Three ultrasonic sensors look out of the domed front of a mower's left cover. They need a recessed holder, fitted into a window in that cover from outside.

- The window is 110 mm wide and 34 mm high with 5 mm corners, and narrows inward by 6° on every side. It is cut 0.04 mm larger all round, for the glue. The cover is 3 mm ASA.
- Sensors: 14 mm bodies, 14 mm long, with 17 mm bezels that rest on the holder's front. They are glued in.
- They sit in one row at mid height. One looks straight ahead, the others 15° to the left and right, each square to the surface it sits on.
- The holder's rim ends flush with the cover's skin.
- It is glued in, outdoors, in sun and rain, and must not let water in behind.
- 2,000 a year.

The holder is ASA like the cover, so both weather alike and one adhesive suits both. Injection moulding gives the rim its domed shape, which follows the cover's skin.

The floor is part of a cylinder of 110 mm radius. Sensors spaced 15° apart on it each stand square to the surface, with their centres 28.7 mm apart and nearly 12 mm between bezels. The floor is 2.2 mm thick and the walls are 2 mm.

The outside carries the window's 6° taper. The piece therefore centres itself when pushed in, and flush with the skin it leaves a thin, even glue line of 0.04 mm all round, which also seals. The taper alone would stop it only 0.4 mm deeper (0.04 / tan 6°), with the glue squeezed out. So it is pressed in with a block shaped to the skin, which lands on the cover round the window and stops the rim flush. The same taper lets it leave the mould.

The three 14 mm holes are drilled afterwards. They fan out, so a mould that opens straight ahead couldn't form the outer two.

CAD program (CadQuery, mm):

```python
"""Left eye: the sensors' holder, drawn in its place on the mower.
The origin lies on the ground under the middle of the rear axle; +x is the mower's left, -y is forward and z is up."""

import math
import cadquery as cq

DRAFT = 1.5
SONAR_HOLE = 14
LOBE_BASE = 88
LOBE_ROWS = [(-615, 161, 235, 116, 2.8, 3.2, 0), (-612, 149, 247, 136, 2.8, 3.5, 0), (-607, 138, 257, 158, 2.7, 3.8, 0), (-597, 129, 265, 188, 2.5, 4.0, 0),
             (-583, 122, 271, 216, 2.3, 4.0, 0), (-562, 118, 275, 241, 2.2, 4.0, 0), (-530, 117, 278, 259, 2.1, 4.0, 0), (-485, 119, 279, 267, 2.1, 3.9, 0),
             (-430, 128, 278, 268, 2.8, 3.8, 0), (-360, 146, 276, 262, 6.0, 3.7, 2), (-290, 156, 271, 252, 11.0, 3.7, 13), (-220, 161, 259, 243, 13.0, 3.7, 27),
             (-125, 162, 238, 232, 13.0, 3.7, 44)]
EYE_X, EYE_W, EYE_Z, EYE_FLOOR, EYE_R, EYE_SONAR_Z, EYE_FAN = 198, 110, (152, 186), -594, 110, 169, 15
WINDOW_TAPER = 6


def tan(degrees):
    return math.tan(math.radians(degrees))


def even(rows, count, sizes):
    """Rows at even steps of their first sizes, on curves that pass through the given rows and never overshoot them."""
    steps = [math.hypot(b[0] - a[0], max(abs(v - u) for u, v in zip(a[1:sizes], b[1:sizes]))) for a, b in zip(rows, rows[1:])]
    rates = [[(v - u) / h for u, v in zip(a, b)] for a, b, h in zip(rows, rows[1:], steps)]
    slopes = [rates[0], *([2 * p * q / (p + q) if p * q > 0 else 0 for p, q in zip(a, b)] for a, b in zip(rates, rates[1:])), rates[-1]]
    out = []
    for i in range(count):
        s, k = i * sum(steps) / (count - 1), 0
        while k < len(steps) - 1 and s > steps[k]:
            s, k = s - steps[k], k + 1
        t, h = s / steps[k], steps[k]
        out.append([(1 + 2 * t) * (1 - t) ** 2 * a + t * (1 - t) ** 2 * h * p + t * t * (3 - 2 * t) * b + t * t * (t - 1) * h * q
                    for a, b, p, q in zip(rows[k], rows[k + 1], slopes[k], slopes[k + 1])])
    return out


def sonar_holes():
    """Three sonars on the front of a round wall, each square to it."""
    hole = cq.Workplane("XZ", origin=(EYE_X, EYE_FLOOR + 8, EYE_SONAR_Z)).circle(SONAR_HOLE / 2).extrude(9)
    centre = (EYE_X, EYE_FLOOR + EYE_R)
    return [hole.rotate((*centre, 0), (*centre, 1), k * EYE_FAN) for k in (-1, 0, 1)]


def lobe_hoop(y, x0, x1, crown, inner, outer, lip, count=28):
    """Points over the lobe at y, from its outer foot to its inner one, closer where it curves."""
    fine, height = [], crown - LOBE_BASE
    for k in range(601):
        t = math.pi * (1 - math.cos(math.pi * (k % 300) / 300)) / 4 + math.pi / 2 * (k // 300)
        up, across = (outer, outer) if k < 300 else (inner, 2 + (inner - 2) / 5)
        rise, out = abs(math.sin(t)) ** (2 / up) * (0 < k < 600), math.copysign(abs(math.cos(t)) ** (2 / across), math.cos(t))
        fine.append(cq.Vector((x0 + x1) / 2 + out * ((x1 - x0) / 2 - tan(DRAFT) * height * rise), y, LOBE_BASE + rise * (height + lip * ((1 - out) / 2) ** 2)))
    ways = [b - a for a, b in zip(fine, fine[1:])]
    run = [0]
    for w, v in zip(ways, ways[1:] + ways[-1:]):
        run.append(run[-1] + w.Length + 0.15 * height * w.getAngle(v))
    points, i = [fine[0]], 0
    for k in range(1, count):
        s = run[-1] * k / count
        while run[i + 1] <= s:
            i += 1
        points.append(fine[i] + ways[i] * ((s - run[i]) / (run[i + 1] - run[i])))
    return [*points, fine[-1]]


def lobe_loft():
    """The lobe's skin."""
    sections = []
    for row in even(LOBE_ROWS, 24, 4):
        points = lobe_hoop(*row)
        sections.append(cq.Wire.assembleEdges([cq.Edge.makeSpline(points, parameters=list(range(len(points)))), cq.Edge.makeLine(points[-1], points[0])]))
    return cq.Workplane(obj=cq.Solid.makeLoft(sections))


def window_outline(inset, y):
    """The window's rounded outline at y, moved in by inset."""
    w, h, r = EYE_W / 2 - inset, (EYE_Z[1] - EYE_Z[0]) / 2 - inset, max(5 - inset, 0.5)
    return (
        cq.Workplane("XZ", origin=(EYE_X, y, sum(EYE_Z) / 2))
        .moveTo(r - w, -h)
        .lineTo(w - r, -h)
        .tangentArcPoint((r, r))
        .lineTo(w, h - r)
        .tangentArcPoint((-r, r))
        .lineTo(r - w, h)
        .tangentArcPoint((-r, -r))
        .lineTo(-w, r - h)
        .tangentArcPoint((r, -r))
        .close()
        .val()
    )


def eye_window(inset):
    outlines = [window_outline(inset + (604 + y) * tan(WINDOW_TAPER), y) for y in (-620, -568)]
    return cq.Workplane(obj=cq.Solid.makeLoft(outlines, True))


def eye_body(wall):
    drum = (
        cq.Workplane("XY", origin=(EYE_X, EYE_FLOOR + EYE_R, EYE_Z[0] - 8))
        .circle(EYE_R - 2.2 + 1.1 * wall)
        .extrude(EYE_Z[1] - EYE_Z[0] + 16)
    )
    return eye_window(wall).cut(drum)


def eye_blank():
    return eye_body(0).intersect(lobe_loft()).cut(eye_body(2))


def make_left_eye():
    # The recess for a lobe's three sonars; a piece of its own because its roof would lock the cover's core
    eye = eye_blank()
    for hole in sonar_holes():
        eye = eye.cut(hole)
    return eye


result = make_left_eye()
```
